Stacked 32 mm high, 63 of these sheets and an end sheet with holes for the last pegs form the magnetic stator and the outer body of a two-phase stepping motor with an 85 mm frame. Inside turns a 52 mm rotor with 50 teeth, which may shift 0.035 mm sideways, and between the poles lie coils 5.25 mm thick on 1.35 mm of insulation and play; outside, mounting bolts on a 69.6 mm square need 6 mm of room round their centres, and four M4 screws on a 75 by 45 mm rectangle clamp the stack. The field alternates at up to 833 Hz, the stack must hold together before the screws are in, and 1,890,000 sheets are needed a year.

A field at 833 Hz would drive eddy currents in solid steel, so the sheet is 0.5 mm M400-50A, stamped at this volume.

- **Poles:** eight stand 45 degrees apart. That is 6.25 rotor tooth pitches, so neighbours differ by the quarter pitch that two phases need.
- **Teeth:** each pole has five, at the rotor's 7.2 degree pitch. The 52.16 mm bore leaves a 0.08 mm gap, over twice the expected shift.
- **Flux path:** poles are 8.5 mm wide and each side of the yoke takes half their flux. It needs 4.25 mm and has about 4.3 mm at its thinnest. The neck behind an end tooth is 2.2 mm against the tooth's 1.4 mm.
- **Outline:** notched corners pass the mounting bolts, and 4.5 mm holes pass the screws.
- **Stacking:** eight half-sheared pegs, 2.5 mm across and 0.25 mm high, press into the next sheet with 0.02 mm of grip.

The part in CadQuery (millimetres):

```python
"""Stator lamination."""

from math import cos, dist, radians, sin, tan
import cadquery as cq

FRAME = 85
HALF = FRAME / 2
SHOULDER = 26  # half the width of a side, between the corner notches
NOTCH = 29.5  # where the two walls of a notch meet
SHOULDER_R = 4
NOTCH_R = 3
SCREW_PITCH = (75, 45)
SCREW_HOLE_D = 4.5
SHEET = 0.5
STACK_INSET = 0.25  # the stack lies this far inside the frame's nominal outline
POLES = 8
POLE_ANGLE = 360 / POLES
POLE_W = 8.5
SHOE_W = 14.4
SHOE_BACK = 28.9  # the neck behind each end tooth is 1.5 times as wide as the tooth
YOKE = 37.6  # from the axis to the back of the slots
SLOT_R = 0.5
POLE_TEETH = 5
ROTOR_TEETH = 50
TOOTH_ANGLE = 360 / ROTOR_TEETH
GROOVE_W = 1.9  # leaves teeth of 0.42 pitch
STATOR_GROOVE_DEPTH = 1.1
ROTOR_D = 52
AIR_GAP = 0.08  # outlasts the play of spigots and bearing bores, runout and the side load
BORE_D = ROTOR_D + 2 * AIR_GAP
INTERLOCK_D = 2.5
INTERLOCK_H = 0.25
INTERLOCK_GRIP = 0.02  # holds the stack together until the screws do
STATOR_INTERLOCK = 38.5


def turned(point, angle):
    """A point of the plane, turned about the axis."""
    x, y = point
    a = radians(angle)
    return x * cos(a) - y * sin(a), x * sin(a) + y * cos(a)


def lean(height, angle):
    return height * tan(radians(angle))


def cross_corners(inset, shoulder_r, notch_r):
    """The sheet's outline, as corners (x, y, radius)."""
    slope = (NOTCH - SHOULDER) / (HALF - NOTCH)
    drop = inset * (1 + slope**2) ** 0.5
    side, shoulder, notch = HALF - inset, SHOULDER + inset * slope - drop, NOTCH - drop / (1 + slope)
    quarter = [((side, shoulder), shoulder_r), ((notch, notch), notch_r), ((shoulder, side), shoulder_r)]
    return [(*turned(p, a), r) for a in range(0, 360, 90) for p, r in quarter]


def rounded(corners):
    """A blank of the sheet's thickness from corners (x, y, radius)."""
    blank = cq.Workplane("XY").polyline([c[:2] for c in corners]).close().extrude(SHEET)
    for radius in sorted({c[2] for c in corners} - {0}):
        points = [c[:2] for c in corners if c[2] == radius]
        blank = (
            blank.edges("|Z")
            .filter(lambda e: any(dist(p, (e.Center().x, e.Center().y)) < 1e-4 for p in points))
            .fillet(radius)
        )
    return blank


def slot_corners():
    """One winding slot, from the pole along x to the next, as corners (x, y, radius)."""
    half = [(BORE_D / 2 - 3, SHOE_W / 2, 0), (SHOE_BACK, SHOE_W / 2, SLOT_R), (SHOE_BACK, POLE_W / 2, SLOT_R), (YOKE, POLE_W / 2, SLOT_R)]
    back = (YOKE, lean(YOKE, POLE_ANGLE / 2), SLOT_R)
    return [*half, back, *[(*turned((x, -y), POLE_ANGLE), r) for x, y, r in reversed(half)]]


def stator_sheet():
    sheet = rounded(cross_corners(STACK_INSET, SHOULDER_R, NOTCH_R))
    sheet = sheet.cut(cq.Workplane("XY").circle(BORE_D / 2).extrude(SHEET))
    slot = rounded(slot_corners())
    for k in range(POLES):
        sheet = sheet.cut(slot.rotate((0, 0, 0), (0, 0, 1), k * POLE_ANGLE))
    for n in range(POLE_TEETH - 1):
        angle = (n - (POLE_TEETH - 2) / 2) * TOOTH_ANGLE
        grooves = (
            cq.Workplane("XY")
            .polarArray(BORE_D / 2, angle, 360, POLES)
            .slot2D(2 * STATOR_GROOVE_DEPTH, GROOVE_W)
            .extrude(SHEET)
        )
        sheet = sheet.cut(grooves)
    screws = cq.Workplane("XY").rarray(*SCREW_PITCH, 2, 2).circle(SCREW_HOLE_D / 2).extrude(SHEET)
    return sheet.cut(screws)


def interlocks(diameter, z):
    return (
        cq.Workplane("XY", origin=(0, 0, z))
        .polarArray(STATOR_INTERLOCK, 0, 360, POLES)
        .circle(diameter / 2)
        .extrude(INTERLOCK_H)
    )


result = (
    stator_sheet()
    .cut(interlocks(INTERLOCK_D - INTERLOCK_GRIP, 0))
    .union(interlocks(INTERLOCK_D, SHEET))
)
```
